Glue drips onto the table slide of a bench dispenser, and this part has to keep it off the rails and the belt. It spans between two end blocks whose facing rims are 474 mm apart, with M3 screws through them 55.5 mm each side of the centre and 22.5 mm above the rail seats. Each block's body reaches 9 mm in from its rim under the cover, 51.5 mm each side of the centre and up to 24 mm above the seats. The moving saddle passes beneath and round it. The saddle's middle plate tops out at 20 mm above the seats within 48 mm of the centre, its side steps are 17.5 mm high, and its uprights begin 61 mm out. The table rides above at 40 mm. Someone may lean a hand on the middle with 50 N, and the saddle must still run free. 400 a year.

Nothing can support the span, because the saddle needs the whole length. Stiffness has to come from the section. A flat strip 2.5 mm thick would sag about 10 mm under the hand, so I turn the edges down into solid lips, 8 mm wide and 8 mm high. That raises the second moment from 156 to about 1470 mm⁴, and 50 N then sags 50 x 474³ / (48 x 69000 x 1470) = 1.1 mm. The lips clear the saddle's steps by 1.5 mm.

The lips also give room for the end screws: M3 threads 8 mm deep, tapped straight into the sawn ends. At 120 mm wide the cover leaves 1 mm to each upright, and drips run off its rounded edges beyond the rails. The section is constant, so extruded 6063 needs only sawing, tapping and anodising. A cover of 474 mm, the whole distance between the rims, won't drop in if it is sawn a little long. So I make it 473.6 mm, sawn to ±0.2 mm, which leaves 0.2 to 0.6 mm of play. The gap lies over the blocks' bodies, so drips through it stay off the rails. The screws at one end draw the cover against its rim. Those at the other are only run up snug, with thread lock, because tightened hard across the gap they would bend the rim.

The model, in build123d:

```python
"""Y cover."""

from functools import cache
from build123d import *

PITCH = {3: 0.5, 4: 0.7, 5: 0.8, 6: 1}  # ISO 261 coarse threads
Y_HALF = 228
Y_WIDE, Y_TOP_W = 60, 27  # half width and top of the cover
Y_COVER_PORTS = [(-55.5, 22.5), (55.5, 22.5)]
Y_LIP_W = 19
Y_LIP_V = 52
END_T, END_RIM = 12, 3
COVER_PLAY = 0.4  # between the rims, so that a cover sawn to ±0.2 always drops in
PX = (1, 0, 0)
HANGING = (Align.CENTER, Align.CENTER, Align.MAX)


def seat(point, out):
    """A place on a face whose z points out of it."""
    return Plane(origin=point, z_dir=out).location


def drilled(points, out, d, depth):
    with Locations(*[seat(p, out) for p in points]):
        Cylinder(d / 2, depth, align=HANGING, mode=Mode.SUBTRACT)


def tapped(points, out, m, depth):
    """A blind thread, drilled three pitches deeper."""
    drilled(points, out, m - PITCH[m], depth + 3 * PITCH[m])
    drilled(points, out, m, depth)


def mirrored(half):
    """A whole outline from its right half."""
    return half + [(-a, b) for a, b in reversed(half) if a]


def along_u(section, start, end):
    extrude(Pos(start, 0, 0) * section, amount=end - start, dir=PX)


@cache
def y_cover_section():
    with BuildSketch(Plane.YZ) as section:
        Polygon(*mirrored([(Y_LIP_V, Y_TOP_W - 2.5), (Y_LIP_V, Y_LIP_W), (Y_WIDE, Y_LIP_W), (Y_WIDE, Y_TOP_W)]), align=None)
        fillet(section.vertices().group_by(Axis.Y)[-1], 1.5)
    return section.sketch


Y_COVER_HALF = Y_HALF + END_T - END_RIM - COVER_PLAY / 2

with BuildPart() as cover:
    along_u(y_cover_section(), -Y_COVER_HALF, Y_COVER_HALF)
    for s in (-1, 1):
        tapped([(s * Y_COVER_HALF, v, w) for v, w in Y_COVER_PORTS], (s, 0, 0), 3, 8)

result = cover.part
```
